Behind a toy cat's smoked visor we need something that shows only the lit eye shapes and hides the electronics. The handset's infrared must still reach a receiver at (0, 47).

Coordinates: x across, y up from the chin, z forward from the head's seam. The visor's inside lies 3.5 under the head's surface, a dome with its crown at (0, 20, 45). Its outline is 72 wide, from y = 30 to 64, plus a 1.2 flange, and its back is cut flat at z = 21; stay in front of z = 20.

Light pipes come from behind and end 3.65 under the head's surface. Round each eye's middle, (±19, 46), there is a heart 12.4 × 10.5, with one arc 10 above and one 9 below, 13.5 and 12.5 long over their round ends and 1.5 wide. The pipes widen backward, the hearts by 2° and the arcs by 0.6°. Lens plates end at z = 21.5. Two 2.3 screws at (0, 38) and (0, 56) pull lenses and board forward from there and reach z = 32. 100,000 a year.

The mask must stop visible light and pass infrared. PC with a black dye that is clear to infrared does both, so the receiver needs no hole that would show through the visor.

I mould it as a 1.5 shell that follows the visor's inside with a 0.1 gap, and give it the visor's outline with the flange. That shell alone wouldn't cover everything that can be seen through the visor: at the sides the dome falls to z = 20 before it reaches the visor's edge, and from about y = 37 to 54 a slit over 1.5 wide would stay open on each side, which would show the head's inside and let stray light out. So the mask has a rim there from z = 20 to 20.9, behind the visor's flat back, reaching out to 2.1 under the head's surface, where it clears the head's 2.0 wall by 0.1. It closes the slit to a hairline of about 0.1. Six openings, a heart and two arcs for each eye, follow the pipes with 0.1 clearance and the same taper. The pipes enter from behind and end almost flush, which leaves little gap for stray light.

Two bosses reach back to z = 21.5, where the lens plates bear. Their pilot holes for the 2.3 screws are 2.1 at the mouth and narrow with their draft to 1.87 at the bottom, 2.0 on average, since PC cracks if a thread-forming screw stretches it too far, and 11 deep, so the screws' tips don't bottom.

CAD program (CadQuery, mm):

```python
"""Eye mask."""

import math
import cadquery as cq

DRAFT, RIB_DRAFT = 1.0, 0.6
PILOT_IN_PC = 2.1
BOSS = 4.8
HEAD = ((0, 0), (19, 1.7), (36, 9.5), (43.3, 24), (41.8, 42), (39.5, 58), (32, 73), (17, 81), (0, 83))
FACE = ((0, 20), 45, 2.5)
VISOR = ((0, 33.3), (13, 31.6), (23, 29.8), (30.5, 30.4), (34.7, 34.5), (36, 42), (35.2, 50), (31.5, 55.5), (24, 60), (14, 62.7), (0, 64))
VISOR_THICK = 3.5
VISOR_FLANGE = 1.2
MASK_THICK = 1.5
MASK_BACK = 20
RIM_TOP, RIM_INSET = 20.9, 2.1  # 0.1 behind the visor's flat back, and 0.1 inside the head's wall
EYE = (19, 46)
HEART = ((0, -5.5), (3.3, -4.2), (5.8, -1), (6.2, 2.5), (4.3, 5), (1.9, 4.9), (0, 4))
EYE_ARCS = (((-6, 7.9), (0, 10), (6, 7.5)), ((-5.5, -7), (0, -9.2), (5.5, -7)))
EYE_ARC_WIDE, HEART_DRAFT = 1.7, 2
LENS_BACK = 19.1
LENS_THICK = 1.2
MASK_SCREWS = ((0, 38), (0, 56))


def both_sides(half):
    return (*half, *((-x, y) for x, y in half[-2:0:-1]))


HEAD, VISOR, HEART = map(both_sides, (HEAD, VISOR, HEART))
SLOPE = math.tan(math.radians(DRAFT))
FAR = 50  # beyond any wall


def inset_points(outline, inset, count=40):
    """Evenly spaced points of the closed curve through the outline, moved inward."""
    curve = cq.Edge.makeSpline([cq.Vector(*p) for p in outline], periodic=True)
    return [curve.positionAt(k / count) + cq.Vector(0, 0, inset).cross(curve.tangentAt(k / count)) for k in range(count)]


def contour(points, z=0):
    edge = cq.Edge.makeSpline([p + cq.Vector(0, 0, z) for p in points], periodic=True, parameters=list(range(len(points) + 1)))
    return cq.Wire.assembleEdges([edge])


def shoulder_curve(fullness, count, last):
    """Width and height along a quarter of a superellipse."""
    angles = [math.radians(last * k / (count - 1)) for k in range(count)]
    return [(math.cos(a) / (r := (math.cos(a) ** fullness + math.sin(a) ** fullness) ** (1 / fullness)), math.sin(a) / r) for a in angles]


def dome(outline, crown, high, fullness, inset=0):
    """A drafted dome on the outline, up to its crown."""
    rim, crown, rise = inset_points(outline, inset), cq.Vector(*crown), high - inset
    sections = [
        contour([crown + (p - crown) * (wide * (1 - 1.5 * SLOPE * up * rise / (p - crown).Length)) for p in rim], up * rise)
        for wide, up in shoulder_curve(fullness, 15, 86)
    ]
    return cq.Workplane(obj=cq.Solid.makeLoft(sections))


def prism(outline, inset, tip, root, draft=DRAFT):
    """The inset outline at z = tip, growing by the draft toward z = root."""
    grown = inset - abs(root - tip) * math.tan(math.radians(draft))
    return cq.Workplane(obj=cq.Solid.makeLoft([contour(inset_points(outline, inset), tip), contour(inset_points(outline, grown), root)], True))


def stud(at, d, tip, root, draft=DRAFT):
    """A round boss or hole: d at z = tip, growing by the draft up to z = root."""
    long = root - tip
    cone = cq.Solid.makeCone(d / 2, d / 2 + long * math.tan(math.radians(draft)), long, cq.Vector(*at, tip), cq.Vector(0, 0, 1))
    return cq.Workplane(obj=cone)


def stroke(points, wide, tip, root, draft=RIB_DRAFT):
    """A curved bar through three points, growing by the draft from z = tip down to z = root."""
    start, middle, end = points
    long = tip - root
    return (
        cq.Workplane("XY", origin=(0, 0, root))
        .moveTo(*start)
        .threePointArc(middle, end)
        .offset2D(wide / 2 + long * math.tan(math.radians(draft)))
        .extrude(long, taper=draft)
    )


def bosses(places, tip=0):
    return [stud(at, BOSS, tip, FAR, RIB_DRAFT) for at in places]


def pilots(places, mouth, deep, d):
    return [stud(at, d, mouth - 0.1, mouth + deep, -RIB_DRAFT) for at in places]


def eye_shapes(side):
    """One eye's heart, and its two arcs."""
    x, y = side * EYE[0], EYE[1]
    return tuple((x + u, y + v) for u, v in HEART), [[(x + side * u, y + v) for u, v in arc] for arc in EYE_ARCS]


MASK_FRONT = VISOR_THICK + 0.1
LENS_FRONT = LENS_BACK + 2 * LENS_THICK


def eye_pipes(side, extra=0):
    heart, arcs = eye_shapes(side)
    return [
        prism(heart, -extra, FACE[1] - 5, LENS_BACK + 0.5, HEART_DRAFT),
        *(stroke(arc, EYE_ARC_WIDE - 0.3 + 2 * extra, FACE[1] - 5, LENS_BACK + LENS_THICK + 0.5, RIB_DRAFT) for arc in arcs),
    ]


# covers the visor's edge at the sides
rim = dome(HEAD, *FACE, RIM_INSET).intersect(
    cq.Workplane("XY", origin=(0, 0, MASK_BACK - 1)).circle(2 * FAR).extrude(RIM_TOP - MASK_BACK + 1)
)
mask = prism(VISOR, -VISOR_FLANGE, FACE[1], MASK_BACK, RIB_DRAFT).intersect(dome(HEAD, *FACE, MASK_FRONT).union(rim))

hollow = dome(HEAD, *FACE, MASK_FRONT + MASK_THICK)
for boss in bosses(MASK_SCREWS, LENS_FRONT):
    hollow = hollow.cut(boss)
mask = mask.cut(hollow)

for hole in (*eye_pipes(1, 0.1), *eye_pipes(-1, 0.1), *pilots(MASK_SCREWS, LENS_FRONT, deep=11, d=PILOT_IN_PC)):
    mask = mask.cut(hole)

result = mask
```
